Each digit of a robot hand needs a first bone, the same for thumb and fingers: 50,000 a year. Origin: knuckle axis (x); z to the next joint, y to the back.

- Joints at z = 0 and 38. Both neighbours enter with tongues, 11.4 mm over their bushes, and this part holds the 3 mm pins.
- Pulleys on both pins, 13.8 mm across.
- The knuckle's tendon comes off its pulley at 6.5 mm radius, in the plane x = -2.5, and ends here.
- The next joint's conduit ends here; its bare tendon goes on to the pulley at z = 38, in the plane x = -0.85. Each pulls up to 386 N.
- A return spring's leg rests at each joint.
- On the back, M1.6 screws at z = 15 and 23.5 for a cover, and at (-2.5, 28.7) for a cord's trimmer. The thumb's cover has two more from the side.
- The cover leaves 15 mm of width.
- A soft grip pad goes on the palm side.

Cords run along the palm side and screws go into the back, so the link is a channel: a 1.4 mm web at the back and two cheeks, open toward the palm. That also draws straight out of a die, which suits the number. It is cast in A380, 14.4 mm wide.

The forks are cast narrow and milled to 11.6 mm, leaving 0.1 mm beside each bush flange. Pin bores are reamed in line at 2.98 mm for a press fit.

The web's end is rounded to its full thickness. The knuckle's tendon runs over this horn without a sharp edge, then down through a countersunk hole, and is knotted under the web. A 3.5 mm bulkhead across the channel takes the conduit's thrust, with a 2 mm deep seat aimed along the next pulley's tangent. Low walls hold the springs' legs, and small lugs stop the neighbours just past straight. The channel's hollows also key the grip pad.

The part in CadQuery (millimetres):

```python
"""Proximal link."""

import math
import cadquery as cq

DRAFT = 1.2
LEAD_IN = 0.3
ROOT_R = 0.5
PIN_D = 3
PIN_TIGHT = 0.02
TONGUE, FORK, FORK_R = (3.6, 5.2), (5.5, 7.2), 4  # the cheeks' inner and outer faces as cast, and their ends
FORK_FACE, FACED = 5.8, 4.1  # a fork's milled faces; how far past the axis the cutter goes
WEB = (3.4, 4.8)
WEB_START = 7.2
STOP, STOP_GAP = 4.2, 0.12  # a tongue's square corner meets the fork's lugs about 1 degree past straight; draft takes some of the gap
LARGE_R = 6.5
CORD_X = -2.5
SECOND_X = -0.85
LIGHT_X = 0.3
LAST_X = 2.9
LEG_HOLE, LEG_MOUTH, CORD_HOLE, CORD_MOUTH = 1.2, 1.55, 1.1, 2.3
CONDUIT_SEAT = 2.2
DEEP_SEAT = 2
LEG_Y, WALL_FOOT, ANCHOR_WALL = WEB[0] - LEG_HOLE / 2, -0.3, 2.5
HORN = WEB[1] - WEB[0]
ANCHOR_Z = 11.2
ECCENTRIC_Z = 28.7
PROXIMAL = 38
BULKHEAD, BULKHEAD_Y = (19, 22.5), -2.6
PROXIMAL_SCREWS = ((0, 15), (0, 23.5))
SIDE_SCREWS = {"Side screw": (-1.4, 25), "Long side screw": (1.3, 8.5)}  # y, z on the inner side of the thumb's base cover
SCREW, PITCH = 1.6, 0.35
RUN_IN = 0.2  # drills start this far outside the surface


def lean(depth, angle=DRAFT):
    return depth * math.tan(math.radians(angle))


def aim(y, z, radius=LARGE_R):
    """The way from that point along the tangent to a pulley on the x axis."""
    slant = math.asin(radius / math.hypot(y, z)) - math.atan(abs(y / z))
    return cq.Vector(0, math.copysign(1, y) * math.sin(slant), math.cos(slant))


def cheek_section(half, top, corner):
    """The end view of a link: drafted both ways from the hinge's plane, with its back corners taken off."""
    right = [(half - lean(7), -7), (half, 0), (half - lean(top - corner), top - corner), (half - corner, top)]
    return right + [(-x, y) for x, y in right[::-1]]


def channel(half, z0, z1, top, round_end=False):
    """The core's steel between the cheeks; z0 and z1 hold at the web's underside."""
    back = lean(7 + WEB[0])
    outline = cq.Sketch().rect(z1 - z0 + 2 * back, 2 * (half + lean(7)))
    if round_end:
        outline = outline.vertices().fillet(ROOT_R + 0.4).reset()
    core = (
        cq.Workplane("ZX", origin=(0, -7, (z0 + z1) / 2))
        .placeSketch(outline)
        .extrude(top + 7, taper=DRAFT)
    )
    return core.faces(">Y").edges().fillet(ROOT_R) if round_end else core


def horn(half, z=WEB_START, radius=HORN):
    """The cavity's steel that rounds the web's end for a cord."""
    y0, y1 = WEB[1] - radius, 9
    wide = half + lean(y1 - y0)
    sides = (
        cq.Workplane("XY", origin=(0, 0, -1))
        .polyline([(-half, y0), (half, y0), (wide, y1), (-wide, y1)])
        .close()
        .extrude(z + radius + 2)
    )
    slope = radius * math.sqrt(0.5)
    return (
        cq.Workplane("YZ")
        .moveTo(y0, 0)
        .lineTo(y1, 0)
        .lineTo(y1, z + radius)
        .lineTo(WEB[1], z + radius)
        .threePointArc((y0 + slope, z + radius - slope), (y0, z))
        .close()
        .extrude(half + 1, both=True)
        .intersect(sides)
    )


def link_cores(length):
    """They leave a wall at each spring's leg, the stop lugs and the bulkhead for the middle joint's conduit."""
    first = WEB_START + ANCHOR_WALL
    cores = (
        channel(FORK[0], -9, WEB_START, WEB[0])
        .union(channel(FORK[0], -9, STOP + STOP_GAP, 12))
        .union(channel(FORK[0], length - WEB_START, length + 9, WEB[0]))
    )
    for z0, z1 in ((first, BULKHEAD[0]), (BULKHEAD[1], length - first)):
        cores = cores.union(channel(FORK[0], z0, z1, WEB[0], round_end=True))
    for z in (WEB_START, length - first):
        cores = cores.union(channel(FORK[0], z - 2, z + ANCHOR_WALL + 2, WALL_FOOT))
    cores = cores.union(channel(FORK[0], length - STOP - STOP_GAP, length + 9, 12))
    cores = cores.union(channel(TONGUE[0], length - WEB_START, length + 9, 12))
    bosses = (
        cq.Workplane("XZ", origin=(0, WEB[0] + 1, 0))
        .pushPoints([*PROXIMAL_SCREWS, (CORD_X, ECCENTRIC_Z)])
        .circle(2)
        .extrude(WEB[0] + 1 - 1.4, taper=DRAFT)
    )
    return cores.cut(bosses)


def cast_link(length):
    """A channel that is open to the palm side, with forks at both ends."""
    section = (
        cq.Workplane("XY", origin=(0, 0, -9))
        .polyline(cheek_section(FORK[1], WEB[1] + 0.1, 1))
        .close()
        .extrude(length + 18)
    )
    return (
        cq.Workplane("YZ")
        .moveTo(-FORK_R, 0)
        .threePointArc((0, -FORK_R), (FORK_R, 0))
        .lineTo(WEB[1], 3)  # a hood passes over the tongues
        .lineTo(WEB[1], length - 3)
        .lineTo(FORK_R, length)
        .threePointArc((0, length + FORK_R), (-FORK_R, length))
        .close()
        .extrude(FORK[1] + 1, both=True)
        .intersect(section)
        .cut(link_cores(length))
        .cut(horn(TONGUE[0] - lean(WEB[0])))
    )


casting = cast_link(PROXIMAL)

# Both cheeks of a hinge are milled in one set-up
cuts = (
    cq.Workplane("XY")
    .pushPoints([(0, 0, -1), (0, 0, PROXIMAL + 1)])
    .box(2 * FORK_FACE, 12, 2 * FACED + 2)
)
piece = casting.cut(cuts)

# One bore through two cheeks, with a lead-in on both
mouth = PIN_D + 2 * LEAD_IN + 2 * RUN_IN
piece = (
    piece.copyWorkplane(cq.Workplane("YZ", origin=(FORK[1] + RUN_IN, 0, 0)))
    .pushPoints([(0, 0), (0, PROXIMAL)])
    .cskHole(PIN_D - 0.2, mouth, 90, depth=4.5)
    .copyWorkplane(cq.Workplane("ZY", origin=(-FORK[1] - RUN_IN, 0, 0)))
    .pushPoints([(0, 0), (PROXIMAL, 0)])
    .cskHole(PIN_D - PIN_TIGHT, mouth, 90)
)

# For a spring's leg; the point of a larger drill leaves a lead-in
leg_depth = ANCHOR_WALL + 0.9 + RUN_IN
piece = (
    piece.copyWorkplane(cq.Workplane("YX", origin=(LAST_X, LEG_Y, WEB_START - RUN_IN)))
    .cboreHole(LEG_HOLE, LEG_MOUTH, 0.2 + RUN_IN, leg_depth)
    .copyWorkplane(cq.Workplane("XY", origin=(LIGHT_X, LEG_Y, PROXIMAL - WEB_START + RUN_IN)))
    .cboreHole(LEG_HOLE, LEG_MOUTH, 0.2 + RUN_IN, leg_depth)
)

# The cord's knot
piece = (
    piece.copyWorkplane(cq.Workplane("ZX", origin=(CORD_X, WEB[1], ANCHOR_Z)))
    .cskHole(CORD_HOLE, CORD_MOUTH, 90, depth=2.4)
)

# The conduit's seat in the bulkhead, and its cord's hole
along = aim(BULKHEAD_Y, BULKHEAD[1] - PROXIMAL)
deep = BULKHEAD[0] - WEB_START + DEEP_SEAT + 1
seat = cq.Vector(SECOND_X, BULKHEAD_Y, BULKHEAD[1]) + along * (DEEP_SEAT - (BULKHEAD[1] - BULKHEAD[0]) / along.z)
piece = (
    piece.copyWorkplane(cq.Workplane(cq.Plane(seat - along * deep, xDir=(1, 0, 0), normal=along * -1)))
    .cboreHole(CORD_HOLE, CONDUIT_SEAT, deep, deep + DEEP_SEAT + RUN_IN)
)

# Tapped holes
piece = (
    piece.copyWorkplane(cq.Workplane("ZX", origin=(0, WEB[1], 0)))
    .pushPoints([(z, x) for x, z in (*PROXIMAL_SCREWS, (CORD_X, ECCENTRIC_Z))])
    .cboreHole(SCREW - PITCH, SCREW, 4.2, 4.2 + 3 * PITCH)
    .copyWorkplane(cq.Workplane("YZ", origin=(FORK[1], 0, 0)))
    .pushPoints(list(SIDE_SCREWS.values()))
    .cboreHole(SCREW - PITCH, SCREW, 2.2, 2.2 + 3 * PITCH)
)

result = piece
```
